A grapple jaw swings through 70° on a greased steel pin, many times an hour and full of grit. The bearing between pin and jaw is yours to design. All depths are from the end of the jaw's hinge tube.

- Seat in the tube: 85 mm bore, 80 mm deep; behind it the tube's bore is 76 mm. The tube is 110 mm outside.
- The outer 10 mm of the seat belongs to a dust seal.
- Pin: 69.85 mm, 42CrMo4, quenched and tempered. It delivers grease through a 5 mm hole at 45 mm depth, on one side only.
- Load: about 120 kN while moving, 225 kN at rest.
- At least 0.08 mm of play must remain once it is fitted.
- It has to be replaceable in a depot.
- Required: 600 a year.

High load, slow swing and grit call for a hard bearing surface with grease. I use a plain bush of 16MnCr5, turned with grinding stock, case hardened and ground inside and out.

It is 70 mm long and sits at the bottom of the seat, from 10 to 80 mm depth, clear of the dust seal. A groove 6 mm wide and 1.5 mm deep runs round the middle of the bore. That is 45 mm deep, right over the pin's grease hole, so grease reaches the whole circumference.

The bearing length left is 62 mm. Pressure is 120 kN / (70 × 62 mm²) = 28 MPa moving and 52 MPa at rest.

The outside is 85.09 mm, a 0.09 mm press fit. Pressing closes the 70 mm bore by about 0.05 mm, so 0.10 mm of play remains. Chamfers of 1 mm lead the bush in. Behind the seat, the tube's 76 mm bore leaves a ring 2 mm wide of the bush's inner end free, so an expanding puller, put in through the bush, can draw a worn one out.

The part in CadQuery (millimetres):

```python
"""Hinge bush. z = 0 is its inner end, 80 mm deep in the tube; z points out of the tube."""

import cadquery as cq

LEAD_IN = 1
HINGE_D = 70
BUSH_D = 85
BUSH_L = 70
BUSH_PRESS = 0.09
BUSH_GROOVE = (6, 1.5)

wide, deep = BUSH_GROOVE
result = (
    cq.Workplane("XY")
    .circle((BUSH_D + BUSH_PRESS) / 2)
    .extrude(BUSH_L)
    .faces("<Z or >Z")
    .edges()
    .chamfer(LEAD_IN)
)

# through bore with both lead-ins
r = HINGE_D / 2
bore = (
    cq.Workplane("XZ")
    .moveTo(0, 0)
    .lineTo(r + LEAD_IN, 0)
    .lineTo(r, LEAD_IN)
    .lineTo(r, BUSH_L - LEAD_IN)
    .lineTo(r + LEAD_IN, BUSH_L)
    .lineTo(0, BUSH_L)
    .close()
    .revolve(360, (0, 0, 0), (0, 1, 0))
)

# grease groove
groove = cq.Workplane("XY", origin=(0, 0, BUSH_L / 2)).circle(r + deep).extrude(wide / 2, both=True)

result = result.cut(bore).cut(groove)
```
